- A pair of these carries the drive unit in the nose of a tow tractor.
- Datum: the steering axis; x runs back, y sideways, z up from the floor.
- Ends: between two chassis plates whose faces are at x −170 and x +178.
- On top: a 20 mm carrier plate at z 389, held to each beam by three M12 screws at x −135, −75 and +145, y 225.
- Inboard: gears under the plate reach y 192 and must run clear.
- Load per beam: 3.4 kN static, doubled for floor joints. Braking adds 2.4 kN fore or aft at floor level.
- The drive unit comes out upward for service.
- 400 a year.

This is a short beam with threads in its top, so flat bar is enough: 40 × 60 S235, sawn to 348 mm and stood on edge. Nothing needs folding or milling.

Taken as simply supported with the load at the middle, it bends by 6,800 × 348 / 4 = 592 N m. Braking acts 359 mm below the beam's centre and adds 2,400 × 359 / 2 = 431 N m. Together that is 1,023,000 / (40 × 60² / 6) = 43 MPa.

The solid bar also takes M12 threads 24 mm deep, blind from above, so the drive unit is unscrewed from the top. With the screws on its centre line, the inner face is at y 205, 13 mm from the gears.

The model, in CadQuery:

```python
"""Carrier beam. x runs from the steering axis; y = 0 is the beam's centre line (225 from that axis) and z = 0 its top (389 above the floor)."""

import cadquery as cq

PITCH = {3: 0.5, 4: 0.7, 5: 0.8, 6: 1, 8: 1.25, 10: 1.5, 12: 1.75, 16: 2}

FRAME_T = 10
SKIRT_X = 80
BAY_FRONT = 450
BULKHEAD_T = 12
BULKHEAD_X = BAY_FRONT - BULKHEAD_T
BEAM_W, BEAM_H = 40, 60
STEER_X = 260
CARRIER_BOLTS = [(x, 0) for x in (-135, -75, 145)]


def tapped(body, d, depth, places):
    """Blind tapped holes, drilled three pitches deeper, going down the z of each place."""
    core, deep = (d - PITCH[d]) / 2, depth + 3 * PITCH[d]
    tool = (
        cq.Workplane("XZ")
        .polyline([(0, 0), (d / 2, 0), (d / 2, -depth), (core, -depth), (core, -deep), (0, -deep - core * 0.6)])
        .close()
        .revolve(360, (0, 0, 0), (0, 1, 0))
    )
    for x, y in places:
        body = body.cut(tool.translate((x, y, 0)))
    return body


beam = (
    cq.Workplane("XY", origin=(SKIRT_X + FRAME_T - STEER_X, 0, -BEAM_H))
    .box(BULKHEAD_X - SKIRT_X - FRAME_T, BEAM_W, BEAM_H, centered=(False, True, False))
)

result = tapped(beam, 12, 24, CARRIER_BOLTS)
```
